Needed: the upper half of a quadcopter's folding arm. It closes over the motor, its leads and a sprung detent. Measure in mm from the pivot axis and the split plane, x along the arm.

1. The lower half is 8.4 wide at x 1.8 and 5.8 at x 21.5. Two teeth on it, x 3.9 to 5.1 and 1 high, stand on the walls of the detent's guide, which reach 2.06 to each side.
2. A 1.4 x 4 screw at x 13.2 goes down into a 3 diameter boss whose top is at z 1.8.
3. Pivot post: 4.4 diameter. The ear above leaves room up to z 2.4 near the pivot, and its stop meets a face at x 1.8.
4. The plunger is 1.8 wide and 2.3 high, centred on the split, guided to x 6.
5. The motor at x 25 is 7 diameter; its face is at z 6.8, with a 2.5 diameter nose. The propeller turns above z 8.4.
6. A 10 N push at the arm's end must not part the halves.
7. Yearly need: 800,000.

I mould this half in ABS as a shallow channel, 2.25 mm deep with a 1 mm roof, so that with the lower half it makes a box. Gaps in the guide's walls take the lower half's teeth flank to flank, with 0.1 mm to spare above. They stop the halves from sliding on each other under a 10 N push, which one screw alone would do poorly.

The hub has a 4.6 mm bore, 0.1 mm clear of the post all round, and a chamfered mouth. At the far end a 9.2 mm cap closes over the motor. Its inside is 0.2 mm above the motor's face, and its top at z 8.0 leaves 0.4 mm below the propeller. A 3.1 mm hole clears the nose.

The screw's boss reaches higher than the channel's roof, so I raise a low cone there. It leaves 1 mm under the screw head, and a pocket beneath centres the boss.

The part in CadQuery (millimetres):

```python
"""Arm top."""

import math
import cadquery as cq

WALL = 1
ARM_LENGTH = 25
ARM_HALF = 2.25
ARM_ROOT, ARM_NECK = (1.8, 4.2), (21.5, 2.9)  # along the arm, half width
HUB_R, HUB_PLAY = 3.5, 0.1
POST_D = 4.4
ARM_SCREW_AT, ARM_SCREW_Z = 13.2, 2.8
TOOTH = (3.9, 5.1, 1)  # from, to, height: it keys an arm's halves, so that they bend as one box
PLUNGER_WIDTH = 1.8
PLUNGER_PLAY = 0.06
PLUNGER_GUIDE_END = 6
GUIDE_WALL = 1.1
MOTOR_D = 7
MOTOR_NOSE_D = 2.5
MOTOR_Z = 6.8  # front face
POD_R = 4.6
CLEAR_D = 1.6
BOSS_D = 3


def lean(height, angle):
    return abs(height) * math.tan(math.radians(angle))


def block(x0, x1, width, z0, z1):
    """A box from x0 to x1 and z0 to z1, centred across the arm."""
    return cq.Workplane("XY", origin=(x0, 0, z0)).box(x1 - x0, width, z1 - z0, centered=(False, True, False))


def arm_half():
    """Beam and hub of the upper half: a channel for the motor's leads and the detent."""
    end = ARM_NECK[0] + 1
    root = [(ARM_ROOT[0] - 1, -ARM_ROOT[1] - 0.07), (end, -ARM_NECK[1] + 0.07), (end, ARM_NECK[1] - 0.07), (ARM_ROOT[0] - 1, ARM_ROOT[1] + 0.07)]
    channel = [(ARM_ROOT[0] + WALL, WALL - ARM_ROOT[1] + 0.1), (end, WALL - ARM_NECK[1] + 0.1)]
    channel += [(u, -v) for u, v in reversed(channel)]
    floor = ARM_HALF - WALL
    half = (
        cq.Workplane("XY").polyline(root).close().extrude(ARM_HALF)
        .faces(">Z").chamfer(0.4)
        .cut(block(-1, ARM_ROOT[0], 10, -3, 3))
        .cut(cq.Workplane("XY").polyline(channel).close().extrude(floor))
    )

    bore, guide = POST_D / 2 + HUB_PLAY, PLUNGER_WIDTH / 2 + PLUNGER_PLAY
    hub = [(bore, 0), (HUB_R, 0), (HUB_R, ARM_HALF), (bore + 0.2, ARM_HALF), (bore, ARM_HALF - 0.3)]
    half = (
        half.union(block(HUB_R - 0.8, PLUNGER_GUIDE_END, 2 * (guide + GUIDE_WALL), 0, floor))
        .cut(cq.Workplane("XY").circle(bore + 0.4).extrude(ARM_HALF, both=True))
        .union(cq.Workplane("XZ").polyline(hub).close().revolve(360, (0, 0), (0, 1)))
    )

    # A tooth on each wall of the lower guide sits in a gap of the upper one
    x0, x1, height = TOOTH
    top = height + 0.1
    wall = guide + GUIDE_WALL + 0.05
    gap = (
        cq.Workplane("XZ")
        .polyline([(x0, 0), (x1, 0), (x1 - lean(top, 5), top), (x0 + lean(top, 5), top)]).close()
        .extrude(wall, both=True)
    )
    return half.cut(gap).cut(block(0, PLUNGER_GUIDE_END, 2 * guide, -floor, floor))


bore, top = MOTOR_D / 2 + 0.03, MOTOR_Z + 0.2 + WALL
cap = (
    cq.Workplane("XZ", origin=(ARM_LENGTH, 0, 0))
    .polyline([(0, 0), (POD_R, 0), (POD_R - 0.1, top), (0, top)]).close()
    .revolve(360, (0, 0), (0, 1))
    .faces(">Z").edges().fillet(1.1)
)
nose = MOTOR_NOSE_D / 2 + 0.3
hollow = (
    cq.Workplane("XZ", origin=(ARM_LENGTH, 0, 0))
    .polyline([(0, 0), (bore + 0.08, 0), (bore, top - WALL), (0, top - WALL)]).close()
    .revolve(360, (0, 0), (0, 1))
    .faces(">Z").edges().fillet(0.3)
)
arm = (
    arm_half()
    .union(cap)
    .cut(hollow)
    .cut(cq.Workplane("XY", origin=(ARM_LENGTH, 0, top - WALL)).circle(nose).extrude(WALL))
    .cut(block(ARM_LENGTH - POD_R - 0.5, ARM_LENGTH - 2, 1.8, 0, ARM_HALF - WALL))  # from the pod into the arm's channel
)

# The screw's seat, over a pocket that the lower half's boss registers in
rise = ARM_SCREW_Z - ARM_HALF
seat = cq.Workplane("XY", origin=(ARM_SCREW_AT, 0, ARM_HALF)).circle((BOSS_D + 2.4) / 2).extrude(rise, taper=30)
pocket = cq.Workplane("XY", origin=(ARM_SCREW_AT, 0, ARM_HALF - WALL)).circle((BOSS_D + 0.17) / 2).extrude(rise, taper=8)
screw_hole = cq.Workplane("XY", origin=(ARM_SCREW_AT, 0, ARM_SCREW_Z)).circle(CLEAR_D / 2).extrude(-WALL)

result = arm.union(seat).cut(pocket).cut(screw_hole)
```
